A tractor's plastic shell hangs on eight rubber mounts. Six sit on tall posts; the front lower one on each side has no post near it and needs a support of its own.

- The support stands on the outside of a steel side plate that may be welded.
- Its outer face must lie 25 mm from that plate, in line with the posts.
- The mount is 20 mm across. Its M6 stud is 18 mm long, enters from outside, square to the plate, and must not strike the plate.
- There is no access from behind.
- The shell weighs about 16 kg, so each mount carries 20 N; allow 60 N for bumps.
- Yearly need: 300.

A 25 mm square tube with 2 mm walls gives the required stand-off by its own size. I saw it to 50 mm and weld one flat side to the plate, so it needs neither bending nor machining of its faces.

The stud needs a thread in a thin wall that can't be reached from behind. A 9 mm hole in the middle of the outer wall takes an M6 rivet nut. The hole goes through that wall only, and the hollow behind it leaves the 18 mm stud clear of the opposite wall.

Sixty newtons is a trifling load for this section. The tube is chosen for its depth and for room to weld.

The part in build123d (millimetres):

```python
"""Mount stub. Its origin is in the middle of the tube's lower end; z points up and x away from the side plate, whose outside is at x = -12.5."""

from build123d import *

TUBE = 25
TUBE_WALL = 2
STUB_L = 50
HANGING = (Align.CENTER, Align.CENTER, Align.MAX)
X = Vector(1, 0, 0)
Z = Vector(0, 0, 1)


def at(point, way=Z, across=None):
    """A place whose z points along way."""
    return Location(Plane(point, x_dir=across, z_dir=way))


def bore(places, d, depth):
    """Plain holes, depth down from each place."""
    with Locations(*places):
        Cylinder(d / 2, depth, align=HANGING, mode=Mode.SUBTRACT)


def square_tube(length):
    """Square tube along z from 0."""
    with BuildPart() as tube:
        with BuildSketch():
            RectangleRounded(TUBE, TUBE, TUBE_WALL + 1)
            RectangleRounded(TUBE - 2 * TUBE_WALL, TUBE - 2 * TUBE_WALL, 1, mode=Mode.SUBTRACT)
        extrude(amount=length)
    return tube.part


with BuildPart() as stub:
    add(square_tube(STUB_L))
    bore([at((TUBE / 2, 0, STUB_L / 2), X)], 9, TUBE / 2)

result = stub.part
```
